Two sockets and a rope arm sit on top of a robot's plastic lid, whose skin is 6 mm thick, and this part backs them from below. In mm, x to the left and y rearward from a mark on the lid's centre line, the sockets are at (10, 5), with a 17.5 barrel and screws M2.5 at ±10.3 both ways, and at (33, 45), with a 12.5 barrel and M2.5 at ±7.5; all eight screws are 12 long and pass 3 of flange and gasket above the lid; the arm's M6 bolts come up from inside at (0, 34), (0, 49) and (0, 167). The arm's rear foot ends at y = 181, and a fall pulls the arm rearward with 410 N, 29 above the lid. The lid's underside is flat from x = −17 to 50 between y = −40 and 70, and from −17 to 14 on to y = 183; leads hang below, and 40 a year are built.

Plastic is a poor thread for small screws and creeps under bolt heads, so one metal plate serves both sockets and the arm. It is 4 mm 6061-T6, laser-cut, then drilled and tapped in a jig.

Eight M2.5 threads go right through, with 3 mm of engagement, so the sockets can be changed from above without loose nuts. Round holes of 18 and 13 mm clear the two barrels.

The three M6 bolts pass through 6.6 mm holes, with their heads on the plate. A pull of 410 N at 29 mm tips the arm with 11.9 N m about its rear foot, and the two front bolts share about 85 N of it, which the plate spreads over the skin. It is wide round the sockets and narrows to a strip 20 mm wide toward the rear bolt, so it stays on the flat part of the lid and ties all three bolts together.

CAD program (CadQuery, mm):

```python
"""Connector plate. Under the lid; it takes the screws of both sockets and spreads the tether's pull."""

import cadquery as cq

SIDES = (1, -1)  # left, right
CLEAR = {2: 2.4, 2.5: 2.9, 3: 3.4, 4: 4.5, 5: 5.5, 6: 6.6}


def corners(dx, dy, x=0, y=0):
    return [(x + i * dx, y + j * dy) for j in (-1, 1) for i in SIDES]


UMBILICAL = (10, 5)
CAMERA_SOCKET = (33, 45)
UMBILICAL_PITCH, SOCKET_PITCH = 10.3, 7.5  # half the pitch of their flange holes; the first is that of MIL-DTL-26482 shell 12
UMBILICAL_BOLTS, SOCKET_BOLTS = corners(UMBILICAL_PITCH, UMBILICAL_PITCH, *UMBILICAL), corners(SOCKET_PITCH, SOCKET_PITCH, *CAMERA_SOCKET)
ARM_BOLTS = [(0, 34), (0, 49), (0, 167)]
UMBILICAL_BARREL = 17.5  # MIL-DTL-26482 shell 12
LID_WAYS = [(UMBILICAL, UMBILICAL_BARREL + 0.5), (CAMERA_SOCKET, 13)]
CONNECTOR_T = 4
CONNECTOR_HOLES = UMBILICAL_BOLTS + SOCKET_BOLTS  # tapped M2.5, through

OUTLINE = [(-14, -12), (27, -12), (27, 28), (47, 28), (47, 56.5), (10, 56.5), (10, 181), (-10, 181), (-10, 60), (-14, 56)]

plate = (
    cq.Workplane("XY")
    .polyline(OUTLINE)
    .close()
    .extrude(CONNECTOR_T)
    # every corner but the two of the slanted step on the left
    .edges("|Z")
    .filter(lambda e: not (e.Center().x < 0 and 50 < e.Center().y < 70))
    .fillet(4)
)

for at, d in LID_WAYS:
    plate = plate.faces(">Z").workplane(origin=(0, 0, 0)).pushPoints([at]).hole(d)

result = (
    plate.faces(">Z")
    .workplane(origin=(0, 0, 0))
    .pushPoints(ARM_BOLTS)
    .hole(CLEAR[6])
    .faces(">Z")
    .workplane(origin=(0, 0, 0))
    .pushPoints(CONNECTOR_HOLES)
    .hole(2.5)
)
```
